Four small cameras look out through the walls of a sealed robot that gets thrown about, and each needs a ring that holds it from outside and shields its lens; that makes 2,000 a year. The camera's M8 x 0.5 barrel stands 2.9 mm proud of a flat seat, its lens 3 mm, at the bottom of a 12 mm counterbore. An O-ring lies round the barrel in a gland of 9.6 mm diameter below the seat, and the ring must keep it in.

The ring is a nut and a lens guard in one. I turn it from 6061-T6 bar and anodise it.

At 11.4 mm across it drops into the 12 mm counterbore with 0.3 mm all round. It overlaps the 9.6 mm gland by 0.9 mm on each side, which is its bearing face and also keeps the O-ring in.

It is 3.5 mm high. The lens then lies 0.5 mm below the front edge, so a flat surface strikes the metal first. The barrel fills 2.9 mm of the thread, almost six turns at 0.5 mm pitch.

An ordinary spanner finds no grip on the round outside. Six notches in the front edge, 1.2 mm deep, take a pin spanner instead. A 0.4 mm chamfer breaks the outer edge.

The part in build123d (millimetres):

```python
"""Lens bezel."""

from build123d import *

LEAD_IN = 0.4
BARREL_D = 8
BEZEL_D = 11.4
BEZEL_H = 3.5
BEZEL_NOTCHES = 6
UP = (Align.CENTER, Align.CENTER, Align.MIN)
DOWN = (Align.CENTER, Align.CENTER, Align.MAX)

with BuildPart() as bezel:
    Cylinder(BEZEL_D / 2, BEZEL_H, align=UP)
    chamfer(bezel.edges().sort_by(Axis.Z)[-1], LEAD_IN)
    Cylinder(BARREL_D / 2, BEZEL_H, align=UP, mode=Mode.SUBTRACT)  # M8 x 0.5
    with Locations((0, 0, BEZEL_H)):
        with PolarLocations(BEZEL_D / 2, BEZEL_NOTCHES):  # for a pin spanner
            Cylinder(0.75, 1.2, align=DOWN, mode=Mode.SUBTRACT)

result = bezel.part
```
